Hollow arm that hangs a spinning-disc atomiser under a drone's motor; 1,600 a year. Datum: its swing axis, along y; depths are below it.

At the top it turns on an M5 bolt against a 32 mm friction washer at y = 0. The bracket fills the plus y side to a radius of 20 mm, and above the axis its flanks widen upward by 6° a side; the arm must swing 94° each way past it. The nut is on the minus y side.

At the bottom sits the atomiser's head, centred on y = 0: a spigot of 41.5 mm rising 14 mm from a 46 mm shoulder at depth 186. Two M3 screws enter it from the sides at depth 179.

A 4 mm motor lead goes down inside, entering from plus y. A 10 mm hose runs down the outside on plus y, held to the arm by a cable tie at depth 50, to an elbow 33 mm out at depth 223, and must not flap in the rotor's wash.

Arm and head weigh about 0.5 kg, centred near depth 200; allow 3 g. Spray covers it.

It has to be a tube for the lead, a socket for the head and an eye for the pivot, so I mould all three as one piece in PA6-GF30.

The eye has 17 mm radius and is 11 mm thick. It lies wholly on the minus y side, so the tube hangs centred under the washer's face. The tube's closed roof starts 21.8 mm down, which clears the bracket's 20 mm radius by 1.8 mm, and its widening flanks by 0.2 mm at 94°. That is too little: the M5 bolt has 0.25 mm of play to each side in the arm's 5.5 mm hole and as much in the bracket's, 0.5 mm in all, so the roof can touch near 93°. The roof, the top of the bore and the lower end of the eye's recess must all move down 1 mm, which leaves 0.7 mm at worst.

The tube widens from 28 mm to 47.6 mm, with walls of 2.5 to 3 mm. The bore also widens all the way to the 42 mm socket, so one long slide forms it and draws out downward. Stress is low: 3 N m gives about 3 MPa in the tube's upper end, and about 10 MPa in the eye's recessed neck just above it, the weakest section.

Two ribs, 11.1 to 11.7 mm apart, keep the hose from swinging sideways; the tie and the elbow keep it from lifting off. A 7 mm port at depth 34 lets the lead in. The eye is recessed to a 3.2 mm web round its boss and rib, to keep thick nylon out. The screw holes are drilled later.

CAD program (build123d, mm):

```python
"""Stalk."""

import math
from build123d import *

SIDES = (-1, 1)
CLEAR = {3: 3.4, 4: 4.5, 5: 5.5, 6: 6.6, 8: 9}
LUG_R, LUG_T, LUG_L, STALK_END, STALK_BORE = 17, 11, 46, -186, 42
HEAD_SCREW_Z = -179


def sin(degrees):
    return math.sin(math.radians(degrees))


def cos(degrees):
    return math.cos(math.radians(degrees))


def tan(degrees):
    return math.tan(math.radians(degrees))


def rod(d, start, end, d_end=None):
    """A cylinder or cone between two points."""
    span = Vector(end) - Vector(start)
    plane = Plane(start, z_dir=span)
    return Solid.make_cone(d / 2, d_end / 2, span.length, plane) if d_end else Solid.make_cylinder(d / 2, span.length, plane)


def outline(points):
    """A face through points (x, y); a third value rounds that corner."""
    with BuildSketch() as sketch:
        turn = sum(a[0] * b[1] - b[0] * a[1] for a, b in zip(points, [*points[1:], points[0]]))
        Polygon(*[p[:2] for p in (points if turn > 0 else points[::-1])], align=None)
        for x, y, r in (p for p in points if len(p) > 2):
            fillet(sketch.vertices().sort_by_distance((x, y, 0))[0], r)
    return sketch.sketch


def prism(face, plane, start, end, taper=0):
    """The face, laid on the plane, from start to end along the plane's normal."""
    with BuildPart() as part:
        extrude(plane.offset(start) * face, abs(end - start), dir=plane.z_dir * (end - start), taper=taper)
    return part.part


def turned(profile):
    """A body of revolution about z through points (radius, z)."""
    with BuildPart() as part:
        revolve(Plane.XZ * outline(profile), Axis.Z)
    return part.part


BACKWARD = Plane((0, 0, 0), (1, 0, 0), (0, 1, 0))


def stalk_room():
    return turned([(0, -24.6), (11.6, -25.6), (14, -126), (STALK_BORE / 2 - 0.3, -159), (STALK_BORE / 2, STALK_END), (0, STALK_END)])


LEAD_PORT_Z, LEAD_PORT_D, LUG_FLANK = -34, 7, 10


def lug_outline(r, length):
    """A round eye whose flanks run in toward the stalk."""
    x, y = r * cos(LUG_FLANK), r * sin(LUG_FLANK)
    root = x - (length - y) * tan(LUG_FLANK)
    with BuildSketch() as eye:
        Circle(r)
        add(outline([(-x, y), (x, y), (root, length), (-root, length)]))
    return eye.sketch


def stalk_blank():
    with BuildPart() as stalk:
        add(turned([(0, -21.8), (14, -23), (16.5, -126, 120), (23.3, -157, 50), (23.8, STALK_END), (0, STALK_END)]))
        add(prism(lug_outline(LUG_R, LUG_L), BACKWARD, 0, -LUG_T, taper=1.5))
        with BuildSketch() as recess:
            add(lug_outline(LUG_R - 4.2, 21.4))
            Circle(6, mode=Mode.SUBTRACT)
            Rectangle(4.4, LUG_L, align=(Align.CENTER, Align.MIN), mode=Mode.SUBTRACT)
        add(prism(recess.sketch, BACKWARD, -3.2, -LUG_T, taper=-1), mode=Mode.SUBTRACT)
        # two ribs keep the hose from swinging sideways
        for s in SIDES:
            rib = prism(outline([(s * 5.4, 44), (s * 8.2, 44), (s * 8.2, 160), (s * 5.4, 160)]), BACKWARD, 6, 36, taper=1)
            add(rib & prism(outline([(0, -42), (21, -48), (32, -154), (22, -162), (0, -162)]), Plane.YZ, -20, 20))
        add(stalk_room(), mode=Mode.SUBTRACT)
        add([rod(CLEAR[5], (0, 0, 0), (0, -LUG_T, 0), CLEAR[5] + 0.2), rod(LEAD_PORT_D, (0, 0, LEAD_PORT_Z), (0, 20, LEAD_PORT_Z))], mode=Mode.SUBTRACT)
    return stalk.part


with BuildPart() as stalk:
    add(stalk_blank())
    add(rod(CLEAR[3], (-30, 0, HEAD_SCREW_Z), (30, 0, HEAD_SCREW_Z)), mode=Mode.SUBTRACT)

result = stalk.part
```
